- 288 a year, for the edge of a low rail car.
- It holds the sheet-metal skirts and carries the sill that runs along the bottom of the car's edge.
- Datum: the outer face of the edge beam (x = 0, outward) and the rail heads (z = 0).
- Steel edge beam, which carries the part: z = 340.7 to 493.1. It ends behind the last post at each end of an edge, where only one leg meets it.
- Above: the rim plate's underside at z = 493.1. Below: the sill's top at z = 65.5.
- Skirts: their inner face lies at x = 34.9. Two may meet on the middle of a post, each with M6 screws 13 mm from that middle, at mid-height and 196 above and below it.
- Load: a 1 kN bump at the sill, inward.
- Skirts come off often for service.

The post is a spacer and a hanging bracket at once. A channel with its web outward gives the skirts a flat face, and its two legs reach back to the beam for welding. The depth of 34.9 mm is the skirt's distance from the beam. The width of 50.8 leaves 12.4 mm outside each line of screws.

The post hangs 275 mm below the beam. A 1 kN bump at the sill gives 275 N m on a section modulus of 3.5 cm³, or 79 MPa, so S235 will do. The last post at each end of an edge has only one leg on the beam. Counted alone, that leg has 1.29 cm³ and sees 213 MPa, still under the 235 at which S235 yields.

The 6.35 web is thick enough to tap M6 directly, which saves 1,700 weld nuts a year. Every post has all six holes, whether one skirt or two are screwed to it, so there is only one kind. It is sawn to 427.6, the room between sill and rim, and tapped after welding so that the holes line up along the edge.

The model, in CadQuery:

```python
"""Post. x counts upward from its mid-height, 279.3 above the rail heads; z counts inward from the skirts' face, 34.9 outside the beam."""

import cadquery as cq

WHEEL_D = 250
AXLE_Z = WHEEL_D / 2
BLOCK_H = 69.8
PAD_T = 17.462
SHIM_T = 1.52
BEAM_H = 203.2
BEAM_BOTTOM = AXLE_Z + BLOCK_H + SHIM_T + PAD_T
FRAME_TOP = BEAM_BOTTOM + BEAM_H
CARRIER_H = 63.5
BED_Z = FRAME_TOP + SHIM_T
BAR_T = 11.112
UNDER_DECK = BED_Z + CARRIER_H + BAR_T
POST_W, POST_D, POST_WALL, POST_HOLE = 50.8, 34.925, 6.35, 13
FLOOR_CLEARANCE = 56
SILL_T = 9.525
SILL_TOP = FLOOR_CLEARANCE + SILL_T
POST_L = UNDER_DECK - SILL_TOP
SKIRT_SCREW = 196


def channel(length, w, h, wall):
    inside = (
        cq.Workplane("XY")
        .workplane(offset=wall)
        .box(length, w - 2 * wall, h, centered=(True, True, False))
    )
    return cq.Workplane("XY").box(length, w, h, centered=(True, True, False)).cut(inside)


post = (
    channel(POST_L, POST_W, POST_D, POST_WALL)
    .faces("<Z")
    .workplane(origin=(0, 0, 0))
    .rarray(SKIRT_SCREW, 2 * POST_HOLE, 3, 2)
    .hole(2 * 3)
)

result = post
```
